Tilting frame for a robot's camera head. Datum: the tilt axis, camera level; x left, y rearward, z up.

- Range: 24° down to 70° up, with end stops just beyond.
- Fixed bracket: cheeks' inner faces at x = ±26, floor 21 mm below the axis.
- Servo, tilting with the frame: output on the axis, case 32.4 mm long from y = -24.2 to 8.2 and 16.8 high. Its ears seat at x = -8, with M3 holes at y = -28.5 and 12.5. A sprung saver on its output slips at 0.3 N m, below the servo's stall of 0.47 N m.
- Left pivot: flanged bush 6 mm outside, its flange seat at x = 21.
- Camera tray and lamp bar sit at z = 12.5: M3 screws at (5, -30), (5, 12.5) and (±11, -44.5).
- Lamps give off up to 3 W.
- A 30 N blow on the lamps, 54 mm out, must not overload the servo's gears.
- 150 a year.

One 2 mm sheet of 5052 makes the whole frame and spreads the lamps' heat. It is laser-cut, and a leg and two tabs are bent down from the flat top.

The tabs take the servo's ears and leave 0.3 mm at each end of its case. The top's underside is 2.1 mm above it. Four holes in the top take pressed-in M3 nuts, because no hand reaches under there.

The left leg carries the bush and the end stops. Its two rounded toes land on the bracket's floor at 26° down and 72° up, 2° outside the working range. A blow gives up to 30 × 54 = 1,620 N mm. The saver slips, and a toe takes 1,620 / 18 = 90 N in front or 1,620 / 12.5 = 130 N behind. The sheet carries that edgewise, in its stiff direction.

The part in CadQuery (millimetres):

```python
"""Cradle."""

import math
import cadquery as cq

CLEAR = {2: 2.2, 3: 3.4, 4: 4.5, 5: 5.5, 6: 6.6}
CLINCH_HOLE = {3: 4.2, 4: 5.4, 5: 6.4, 6: 8.7}
DECK_TOP = 75
TILT_Z = 98
TILT_DOWN = 24
TILT_UP = 70
THIN_T, THIN_BEND = 2, 2
SERVO_L = 32.4
SERVO_AXIS = 8.2
SERVO_HOLES = 41
SERVO_X, SERVO_MID = -8, SERVO_AXIS - SERVO_L / 2
OVER_TILT, TOE_R, FRONT_TOE, REAR_TOE, LEG_HEEL = 2, 2, -18, 12.5, (4, -8)  # the toes meet the base so far before and behind the pivot
CRADLE_TOP, CRADLE_LEG_X, CRADLE_REAR, CRADLE_FRONT = 12.5, 21, 17, -49
CRADLE_TAB, CRADLE_TAB_END, CRADLE_NOSE_W, CRADLE_NOSE_L = 8.5, -4.5, 31, 12
HOLDER_SCREWS = [(-11, -44.5), (11, -44.5)]
CAMERA_SCREWS = [(5, -30), (5, 12.5)]
PIVOT_BUSH = 6


def channel(width, height, length, thickness, bend):
    """A sheet bent round all four corners, standing on z = 0."""
    return (
        cq.Workplane("XY")
        .box(width, length, height, centered=(True, True, False))
        .edges("|Y").fillet(bend + thickness)
        .faces("|Y").shell(-thickness)
    )


PIVOT_H = TILT_Z - DECK_TOP
EAR_Y = (SERVO_MID - SERVO_HOLES / 2, SERVO_MID + SERVO_HOLES / 2)
TAB_Y = [(SERVO_MID - SERVO_L / 2 - 0.3 - CRADLE_TAB, SERVO_MID - SERVO_L / 2 - 0.3), (CRADLE_REAR - CRADLE_TAB, CRADLE_REAR)]
BEND_IN = THIN_T + THIN_BEND


def cradle_top_outline():
    """The flat top between the bends, with a relief beside each leg."""
    left, right, nose = SERVO_X + BEND_IN + 1, CRADLE_LEG_X - BEND_IN - 1, CRADLE_FRONT + CRADLE_NOSE_L
    points = [
        (left, nose),
        (-CRADLE_NOSE_W / 2, nose),
        (-CRADLE_NOSE_W / 2, CRADLE_FRONT),
        (right, CRADLE_FRONT),
        (right, CRADLE_REAR),
        (left, CRADLE_REAR),
        (left, nose),
    ]
    return (
        cq.Sketch()
        .polygon(points)
        .vertices("<X or <Y").fillet(2)
        .reset()
        .push(HOLDER_SCREWS + CAMERA_SCREWS)
        .circle(CLINCH_HOLE[3] / 2, mode="s")
        .reset()
    )


def toe_centre(y, tilt):
    """The middle of a toe that stands on the base's floor at y when the camera is tilted so far down."""
    z, a = THIN_T + TOE_R - PIVOT_H, math.radians(tilt)
    return cq.Vector(y * math.cos(a) + z * math.sin(a), z * math.cos(a) - y * math.sin(a), 0)


TOES = toe_centre(FRONT_TOE, TILT_DOWN + OVER_TILT), toe_centre(REAR_TOE, -TILT_UP - OVER_TILT)
LEG_FRONT = TOES[0].x - TOE_R


def leg(top, bore, depth):
    """The leg on the pivot, up to the height top. Its two toes are the end stops of the tilt."""
    front, rear = TOES

    def under(toe, side):
        dx, dy = toe.x - LEG_HEEL[0], toe.y - LEG_HEEL[1]
        a = math.atan2(dy, dx) + side * math.acos(-TOE_R / math.hypot(dx, dy))
        return toe.x + TOE_R * math.cos(a), toe.y + TOE_R * math.sin(a)

    return (
        cq.Workplane("YZ", origin=(CRADLE_LEG_X, 0, 0))
        .moveTo(CRADLE_REAR, top)
        .lineTo(LEG_FRONT, top)
        .lineTo(LEG_FRONT, front.y)
        .tangentArcPoint(under(front, 1), relative=False)
        .lineTo(*LEG_HEEL)
        .lineTo(*under(rear, -1))
        .tangentArcPoint((rear.x, rear.y + TOE_R), relative=False)
        .lineTo(CRADLE_REAR, rear.y + TOE_R)
        .close()
        .moveTo(0, 0)
        .circle(bore / 2)
        .extrude(-depth)
        .edges("|X")
        .edges(cq.selectors.NearestToPointSelector((CRADLE_LEG_X - depth / 2, *LEG_HEEL)))
        .fillet(4 * TOE_R)
    )


width, middle, drop = CRADLE_LEG_X - SERVO_X, (CRADLE_LEG_X + SERVO_X) / 2, 4 * CRADLE_TOP

# a tab for each ear of the servo
tabs = (
    cq.Workplane("YZ", origin=(SERVO_X, 0, 0))
    .pushPoints([((front + rear) / 2, (CRADLE_TAB_END + CRADLE_TOP) / 2) for front, rear in TAB_Y])
    .rect(CRADLE_TAB, CRADLE_TOP - CRADLE_TAB_END)
    .pushPoints([(y, 0) for y in EAR_Y])
    .circle(CLEAR[3] / 2)
    .extrude(BEND_IN + 1)
    .edges("|X").edges("<Z").fillet(1.5)
)

top = (
    cq.Workplane("XY", origin=(0, 0, CRADLE_TOP))
    .placeSketch(cradle_top_outline())
    .extrude(-THIN_T)
)

cradle = (
    channel(width, drop, -2 * CRADLE_FRONT, THIN_T, THIN_BEND)
    .translate((middle, 0, CRADLE_TOP - drop))
    .intersect(leg(CRADLE_TOP, PIVOT_BUSH, BEND_IN + 1).union(tabs))
    .union(top)
)

result = cradle
```
